Each carrying handle of a wafer lift turns and slides on one stud, fixed in the lift's foot block. Distances run outward from the block's outer face.
- Block: aluminium, 12.7 mm thick, with a 10 mm bore right through and 10 mm of free room behind it.
- Arm: 10 mm bore to 46 mm, then 6.6 mm to its end at 63.5 mm. It slides out 5 mm and makes a quarter turn.
- Grip: its 11 mm spigot crosses the arm at 55.5 mm. The stud must pass through the spigot's 6.6 mm cross hole and so keep the grip in.
- Knob: M6 thread, 12.9 mm deep, starting at 64.4 mm. It must stay on while the arm is pulled out.
- Load: 150 N on the grip, 55.5 mm out. With the grip folded, a stop adds 1.3 kN at right angles, 4.2 mm out.
- Two per lift, 200 a year.

Bending at the block's face sizes this stud. The grip gives 150 N × 55.5 mm = 8.3 N·m, and the stop adds 1,300 × 4.2 = 5.5 N·m at right angles, together 10 N·m. On a 9.95 mm section that is about 104 MPa. A 6 mm stud would see 390 MPa from the grip alone, more than stainless 303 bears without yielding.

So the full section runs right through the block. The stud is pressed in from behind, with 0.03 mm of interference, until its 14 mm head meets the block; the head then takes any outward pull. I turn it from bar and grind the seat.

Outside the block the body is 9.95 mm, 0.05 mm under the arm's bore, so the arm slides and turns. At 45 mm it has narrowed to 6 mm, to pass through the grip's spigot. It ends at 75.5 mm. The knob holds on 11.1 mm of thread when tight, and on 6.1 mm when backed off for the 5 mm pull, the end's chamfer included.

The part in build123d (millimetres):

```python
"""Pivot stud."""

from build123d import *

EDGE = 0.4
TAPER_L = 0.8
SHAFT_PLAY = 0.05
STOCK = 12.7
ARM_L = 63.5
STUD_D = 10
STUD_BODY = 45
STUD_TIP = 12
STUD_HEAD_D, STUD_HEAD, STUD_PRESS = 14, 3, 0.03
SCREW_EDGE = 0.8


def turned(*outline):
    """Revolves (diameter, z) corners about z."""
    with BuildSketch(Plane.XZ) as half:
        with BuildLine():
            Polyline(*[(d / 2, z) for d, z in outline], close=True)
        make_face()
    revolve(half.sketch, Axis.Z)


# Pressed through the standoff block up to its head, so that its full section carries the handle; M6 for the knob
seat, body, end = STUD_D + STUD_PRESS, STUD_D - SHAFT_PLAY, ARM_L + STUD_TIP
foot, step = -STOCK - STUD_HEAD, (STUD_D - 6) / 2
with BuildPart() as stud:
    turned((0, foot), (STUD_HEAD_D - 2 * EDGE, foot), (STUD_HEAD_D, foot + EDGE), (STUD_HEAD_D, -STOCK), (seat, -STOCK), (seat, -TAPER_L),
           (body, -EDGE), (body, STUD_BODY - step), (6, STUD_BODY), (6, end - SCREW_EDGE), (6 - 2 * SCREW_EDGE, end), (0, end))

result = stud.part
```
